- Outer face of a robot arm, to which customers screw their tools: ISO 9409-1-50-4-M6.
- It is carried only by a force sensor's hub. Any other rigid contact would falsify the reading. Heights are behind the tool face.
- Hub: 27 mm across, its face at 17 mm, six M4 screws from behind on an 18 mm circle, reaching 5 mm past that face.
- Sensor: 65 mm across from 19 to 43.6 mm, then 70.6 mm from 44 mm, then a collar 76 mm across at 45.9 mm. An O-ring, 67 × 1 mm, lies on the step at 44 mm and must be lightly squeezed.
- Three 3 mm overload pins on a 53 mm circle must stand out to 24 mm.
- An M8 × 0.5 panel socket looks sideways at 36 mm. Its sealing nut is 11 mm across.
- Load: 50 N and up to 28 N m in use, 35 N m when the joint's brake slips. Splashes.

The flange is a deep cap: a thick front for the tool and a skirt that shields the sensor. It is turned from 6061, since the standard's recess and the hub's seat must share one axis.

The front is 18 mm thick at the M6 threads, which are 10 mm deep and blind, so no water gets in. Behind the 6.2 mm recess, 10.8 mm remain for the M4 threads.

A recess 1 mm deep centres the sensor's hub. From there on nothing solid touches. The skirt is 66 mm inside, 0.5 mm clear of the sensor all round, and it ends 0.5 mm above the collar. An inner step leaves 0.8 mm for the 1 mm O-ring, which seals but pushes only softly.

The overload pins are pressed into reamed holes 6 mm deep.

The skirt is 75 mm outside. A flat 12 mm wide, 35.5 mm from the axis, lets the socket's nut seal, with the thread in the wall behind it.

The part in build123d (millimetres):

```python
"""Tool flange. Origin on the tool face, +z out toward the tool, so heights behind the face are negative; +x toward the socket."""

from math import hypot, pi, radians, tan
from types import SimpleNamespace
from typing import NamedTuple
from build123d import *

WRIST_2 = 99.7
WRIST_3 = 99.6
RATIO = 101
EFFICIENCY = 0.65
EDGE = 0.3
PITCH = {2: 0.4, 2.5: 0.45, 3: 0.5, 4: 0.7, 5: 0.8, 6: 1, 8: 1.25}
DRILL_POINT = 118
BOARD = 1.6
TEETH = 16
WIDE = SimpleNamespace(name="Large", ring_r=57.5, ridge=46, tube_r=43, collar=5.5, flare=20)
SPIGOT_R = 33.5
SLEEVE_SEAT = 0.3
LARGE = SimpleNamespace(
    name="Large", r=58, ring_r=WIDE.ring_r, shoulder=-63.5, neck=61.5, blend=7,
    rim=36.5, crown=66, crown_tilt=6, cap_edge=11, cap_floor=7, cap_screw=12,
    pillar_r=49.5, pillars=(45, 135, 225, 315), cap_posts=(10, 6, 6, 10),
    # the inside of the joint
    room_r=53.8, seat=-23, web=-18.5, floor=-17, deck=14, window=(18, 28, 10),
    gear=25, gear_r=55, gear_pcd=102, screws=12, m=4, gear_screw=30, brim=3, rollers=19, race_r=44, race=3.5,
    spline_r=42.5, spline=10, spline_pcd=77, spline_screws=16, spline_at=180 / TEETH, pitch_r=31.75, flange_screw=25, flange_grip=6, flange_face=-66.5,
    bearing="6805", shaft_r=12.5, shaft_bore=10.5, inner_ring_r=14.4, bearing_r=18.5, bearing_w=7, waves=4, circlip=1.5, circlip_r=19, circlip_w=2.3, seal_r=16, seal_w=4,
    tube_r=10, tube_bore=8.5, tube_bearing="F6704", tube_bearing_r=13.5, guide_r=7, bundle=2.7,
    stator_r=42.5, stack=16, winding=5.5, stator_rim=2.2, gap_r=31.5, rotor_bore=25.5, motor_z=-12,
    pin_r=36, brake_at=180, leads_at=108, head_at=270, gear_mean=108, peak=150, motor_torque=1.7, motor_amps=11.2, motor_lead="AWG16",
    code_bore=15, code_r=28, pole_pairs=64, star_bore=20, star_root=27, friction_r=25, washer_sheet=0.7, washer_free=2.6, washer_force=205,
    snap=SimpleNamespace(t=1.75, groove_r=18.75, back=4.4, lug=6, hole=2.5, gap=5.6))
SMALL = SimpleNamespace(
    name="Small", r=38.5, ring_r=38, shoulder=-45.7, neck=47, blend=6,
    rim=24, crown=58, crown_tilt=3, cap_edge=13, cap_floor=2, cap_screw=6,
    pillar_r=29.5, pillars=(60, 180, 300), cap_posts=(13, 13, 13),
    # the inside of the joint
    room_r=34.8, seat=-22.5, web=-19, floor=-17.5, deck=5, window=(14, 26, 9),
    gear=14, gear_r=35, gear_pcd=64, screws=8, m=3, gear_screw=20, brim=2.5, rollers=12, race_r=27, race=2.2,
    spline_r=25, spline=6, spline_pcd=44, spline_screws=8, spline_at=0, pitch_r=17.8, flange_screw=16, flange_grip=5.5, flange_face=-53,
    bearing="6803", shaft_r=8.5, shaft_bore=6.5, inner_ring_r=9.95, bearing_r=13, bearing_w=5, waves=3, circlip=1.2, circlip_r=13.35, circlip_w=1.75, seal_r=11.5, seal_w=3,
    tube_r=6, tube_bore=5, tube_bearing="F6701", tube_bearing_r=9, guide_r=6, bundle=1.9,
    stator_r=25, stack=8, winding=4, stator_rim=1.6, gap_r=17.5, rotor_bore=13, motor_z=-11,
    pin_r=22, brake_at=100, leads_at=330, head_at=152, gear_mean=11, peak=28, motor_torque=0.25, motor_amps=3.4, motor_lead="AWG22",
    code_bore=7.5, code_r=15, pole_pairs=32, star_bore=11, star_root=16, friction_r=15, washer_sheet=0.3, washer_free=2.3, washer_force=55,
    snap=SimpleNamespace(t=1.2, groove_r=10.5, back=2.8, lug=4.2, hole=2, gap=3.6))
SEAL_WEB = 1.5
SHIELD = 3
SHIELD_ROOF = 1.5
PRELOAD = 1
CIRCLIP_PLAY = 0.1
CIRCLIP_LAND = 1.3
SHAFT_STEP, TRACK_UNDER = 0.5, 0.05  # on the radius; the gear seal's track stays within h11
LOWER_POST = 14
PLATE = 4
UPPER_POST = 8
STAR_RISE = 6.7
BRAKE_WASHER = 1.3
BRAKE_SHIM = 1.3
PIN_BOSS = 1
CODE_RING, POLE, TRACK_SPACING, READ_GAP, READ_CHIP = 1.5, 1.28, 3.6, 0.4, 0.9
WEAR_FLANGE = 0.7
for s in (LARGE, SMALL):
    s.face = s.shoulder + WEAR_FLANGE
    s.bearing_floor = s.seat + s.seal_w + SEAL_WEB
    s.lower_bearing = s.bearing_floor + PRELOAD
    s.shield_top = s.deck + SHIELD
    s.roof = s.shield_top - SHIELD_ROOF
    s.upper_bearing = s.roof - s.bearing_w
    s.circlip_z = s.upper_bearing - s.circlip - CIRCLIP_PLAY
    s.shield_end = s.circlip_z - CIRCLIP_LAND
    s.race_z = s.seat - s.brim - s.rollers
    s.spline_z = s.race_z - 1 - s.spline
    s.nose_r = s.shaft_r - SHAFT_STEP
    s.flange_track, s.gear_track = s.nose_r - SHAFT_STEP, s.shaft_r - TRACK_UNDER
    s.star_z = s.shield_top + STAR_RISE
    s.shim_z = s.star_z - BRAKE_WASHER - BRAKE_SHIM
    s.snap_z = s.shim_z - s.snap.t
    s.plate_z = s.shield_top + LOWER_POST
    s.head_z = s.plate_z + PLATE
    s.chip_r = s.pole_pairs * POLE / pi - TRACK_SPACING / 2
    s.motor_code_z = s.plate_z - BOARD - READ_CHIP - READ_GAP - CODE_RING
    s.output_code_z = s.head_z + BOARD + READ_CHIP + READ_GAP
    s.shaft_top = s.motor_code_z - 1.3
    s.tube_top = s.output_code_z + CODE_RING + 1
    s.board_z = s.head_z + UPPER_POST
    s.disc_r = s.pillar_r + 4
    s.lead_r = s.stator_r - s.stator_rim - 2
    s.tie_r = s.stator_r - 2
    s.spring_z = s.shield_top + PIN_BOSS
    s.rated = min(s.gear_mean, round(s.motor_torque * RATIO * EFFICIENCY))
    s.amps = round(s.motor_amps * s.rated / (s.motor_torque * RATIO * EFFICIENCY), 1)
TOOL_R, TOOL_FACE_R, TOOL_STEP, TOOL_BEVEL = 37.5, 31.5, 6.5, 3.5
TOOL_PCD, TOOL_RECESS_R, TOOL_RECESS, TOOL_DOWEL, TOOL_SINK = 50, 15.75, 6.2, 6, 7
SOCKET_Z = -36
SOCKET_FLAT = 35.5
SOCKET_FLAT_W = 12
TOOL_NECK = SMALL.neck + WRIST_3 - WRIST_2
TOOL_ROOM_R = 33
TOOL_FLOOR = -18
TOOL_GAP = 0.5
SENSOR_COLLAR = 1  # height of the sensor's collar, just above which the skirt ends
SENSOR_HUB_R = 13.5
HUB_PCD = 18
STOP_PINS = (30, 150, 270)


class Round(NamedTuple):
    """A rounded corner of a turned profile."""
    r: float
    z: float
    radius: float


def broken(corners):
    """The profile with each (r, z, chamfer) corner cut off."""
    points = []
    for k, corner in enumerate(corners):
        if len(corner) == 2 or isinstance(corner, Round):
            points.append(corner)
            continue
        r, z, size = corner
        for other in (corners[k - 1], corners[(k + 1) % len(corners)]):
            share = size / hypot(other[0] - r, other[1] - z)
            points.append((r + (other[0] - r) * share, z + (other[1] - z) * share))
    return points


def section(corners, plane=Plane.XZ):
    points = broken(corners)
    with BuildSketch(plane) as sketch:
        Polygon(*[p[:2] for p in points], align=None)
        for p in points:
            if isinstance(p, Round):
                fillet(sketch.vertices().sort_by_distance((p.r, p.z, 0))[0], p.radius)
    return sketch.sketch


def turned(corners):
    with BuildPart() as part:
        revolve(section(corners), Axis.Z)
    return part.part


def around(count, first=0):
    return [first + 360 * k / count for k in range(count)]


def upward(r, angles, z):
    return [Rot(0, 0, a) * Pos(r, 0, z) for a in angles]


def downward(r, angles, z):
    return [at * Rot(180, 0, 0) for at in upward(r, angles, z)]


def outward(r, angles, z):
    return [at * Rot(0, 90, 0) for at in upward(r, angles, z)]


def point_of(d):
    return d / 2 / tan(radians(DRILL_POINT / 2))


def drill_depth(m, depth):
    return depth + 2 * PITCH[m]


def reamed(d, depth):
    """A blind reamed hole down from the origin, with its pilot drill."""
    pilot, deep = d / 2 - 0.1, depth + 0.6
    return turned([(0, 0.2), (d / 2, 0.2), (d / 2, -depth), (pilot, -depth), (pilot, -deep), (0, -deep - point_of(2 * pilot))])


def tapped(m, depth):
    """A blind thread down from the origin, with its tap drill."""
    core, deep = (m - PITCH[m]) / 2, drill_depth(m, depth)
    return turned([(0, 0), (m / 2, 0), (m / 2, -depth), (core, -depth), (core, -deep), (0, -deep - point_of(2 * core))])


TOOL_SEAT = SLEEVE_SEAT - TOOL_NECK
SENSOR_STEP_R, SENSOR_STEP = SPIGOT_R + 1.8, TOOL_SEAT + 2.6
SEAL_GAP = 0.8
HUB_TOP = TOOL_FLOOR + 1
HUB_THREAD = 7.2
STOP_PIN_R = 26.5
STOP_PIN_SEAT = 6
TOOL_SCREWS, TOOL_THREAD, HUB_SCREWS = around(4, 45), 10, around(6, 30)


def tool_flange_profile():
    end, step = SENSOR_COLLAR + TOOL_GAP - TOOL_NECK, SENSOR_STEP + SEAL_GAP
    return [(0, -TOOL_RECESS), (TOOL_RECESS_R, -TOOL_RECESS), (TOOL_RECESS_R, 0, 0.6), (TOOL_FACE_R, 0, 1), (TOOL_FACE_R, -TOOL_STEP),
            (TOOL_R, -TOOL_STEP, TOOL_BEVEL), (TOOL_R, end, EDGE), (SENSOR_STEP_R + TOOL_GAP, end), (SENSOR_STEP_R + TOOL_GAP, step), (TOOL_ROOM_R, step),
            (TOOL_ROOM_R, TOOL_FLOOR), (SENSOR_HUB_R, TOOL_FLOOR), (SENSOR_HUB_R, HUB_TOP), (0, HUB_TOP)]


with BuildPart() as part:
    revolve(section(tool_flange_profile()), Axis.Z)
    with Locations(upward(TOOL_PCD / 2, TOOL_SCREWS, 0)):
        add(tapped(6, TOOL_THREAD), mode=Mode.SUBTRACT)
    with Locations((TOOL_PCD / 2, 0)):
        add(reamed(TOOL_DOWEL, TOOL_RECESS), mode=Mode.SUBTRACT)
    with Locations(downward(TOOL_PCD / 2, [0, *TOOL_SCREWS], 0)):
        Cone(TOOL_SINK / 2, 0, TOOL_SINK / 2, align=(Align.CENTER, Align.CENTER, Align.MIN), mode=Mode.SUBTRACT)
    with Locations(downward(HUB_PCD / 2, HUB_SCREWS, HUB_TOP)):
        add(tapped(4, HUB_THREAD), mode=Mode.SUBTRACT)
    with Locations(downward(STOP_PIN_R, STOP_PINS, TOOL_FLOOR)):
        add(reamed(3, STOP_PIN_SEAT), mode=Mode.SUBTRACT)
    with Locations(outward(SOCKET_FLAT, [0], SOCKET_Z)):
        Box(SOCKET_FLAT_W, TOOL_R, 5, align=(Align.CENTER, Align.CENTER, Align.MIN), mode=Mode.SUBTRACT)
        Cylinder(4, 8, mode=Mode.SUBTRACT)  # M8 x 0.5

result = part.part
```
